This ram slides in the 36 mm bore of a bottle jack and carries up to 66 kN from the oil to a hand-set extension screw; light springs push it back, so its seal must drag little. From the bore's floor, where oil comes and goes through ports 10 and 14 mm off the axis and a copper washer 1.5 mm thick narrows the bore to 28 mm, a 1.5 mm spill hole lies at 136 mm and should open just before full stroke, the cap that stops the piston begins at 154 mm with a 30 mm guide bore, and the screw's 34 mm saddle rests on the ram at 182 mm. The screw is M20 x 2.5 and reaches 95 mm down, with thread on its last 28 mm only, and an M4 x 6 stop screw, 5 mm below the ram's top, must reach into its neck to end its 60 mm of travel; 4,000 a year, used in damp air.

Piston and rod are turned in one piece from C45, so there is no joint to seal, then ground for the seals.

The piston's top is 24 mm up, so it meets the cap at 154 - 24 = 130 mm of stroke. Its seal groove starts at 6 mm, which brings the seal past the spill hole some 2 mm earlier. The groove's floor lies 2.35 mm from the bore and squeezes a 2.65 mm O-ring by only 11%, for low drag; it is 4.8 mm wide to take a back-up ring too. A 12 mm nose, 2 mm high, keeps the piston off the floor, 2 - 1.5 = 0.5 mm clear of the washer, and the ports open.

The M20 thread reaches 100 mm down from the ram's top, and its first 10 mm are a plain 20.5 mm mouth that the M4 hole enters. With the screw out 60 mm, about 23 mm of thread still holds. With it home, the saddle bears on the ram's chamfered end: 66,000 N / 300 mm² = 220 MPa, which C45 stands. The bare steel needs oiling.

The part in OpenSCAD (millimetres):

```openscad
// Ram.

$fn = 96;

stroke = 130;
floor_z = 24;
bore = 36;
cap_z = 178;
ram_d = 30;
ram_top = 206;
play = 0.08;
nose_d = 12;
nose_h = 2;
piston_seal_z = 6;
piston_h = cap_z - floor_z - stroke;
ram_len = ram_top - floor_z;
screw_d = 20;
screw_pitch = 2.5;
screw_len = 95;
stop_d = 4;
stop_len = 6;
stop_drop = 5;
ram_mouth_d = screw_d + 0.5;
ram_mouth = 2 * stop_drop;
ram_tapped = screw_len + 5;
backup_t = 1.2;
// O-ring groove for a 2.65 cord
groove_depth = 2.35;
groove_w = 3.6;

rod = (ram_d - play) / 2;
piston = (bore - play) / 2;
eps = 0.01;

// Length of the point of a 118 degree drill.
function point_len(d) = d / 2 / tan(59);

// What a drill, and a tap after it, take away along +z; depth is to the end of the full diameter.
module drilled(d, depth, tap = 0, tap_depth = 0) {
    rotate_extrude() {
        polygon([[0, -1], [d / 2, -1], [d / 2, depth], [0, depth + point_len(d)]]);
        if (tap > 0)
            polygon([[0, -1], [tap / 2, -1], [tap / 2, tap_depth], [0, tap_depth]]);
    }
}

module tube(outside, inside, length) {
    difference() {
        cylinder(d = outside, h = length);
        translate([0, 0, -eps]) cylinder(d = inside, h = length + 2 * eps);
    }
}

// Cutter for an O-ring's groove in a piece that runs in a bore of d.
module seal_groove(d, z, backup = 0) {
    translate([0, 0, z]) tube(d + 1, d - 2 * groove_depth, groove_w + backup);
}

module ram() {
    difference() {
        rotate_extrude()
            polygon([
                [0, 0], [nose_d / 2, 0], [nose_d / 2, nose_h],
                [piston - 1, nose_h], [piston, nose_h + 1], [piston, piston_h],
                [rod, piston_h], [rod, ram_len - 2], [rod - 0.8, ram_len], [0, ram_len]
            ]);
        seal_groove(bore, piston_seal_z, backup_t);
        translate([0, 0, ram_len]) rotate([180, 0, 0]) {
            drilled(screw_d - screw_pitch, ram_tapped + 2 * screw_pitch, screw_d, ram_tapped);
            drilled(ram_mouth_d, ram_mouth);
        }
        translate([0, rod, ram_len - stop_drop]) rotate([90, 0, 0])
            drilled(stop_d, stop_len);
    }
}

ram();
```
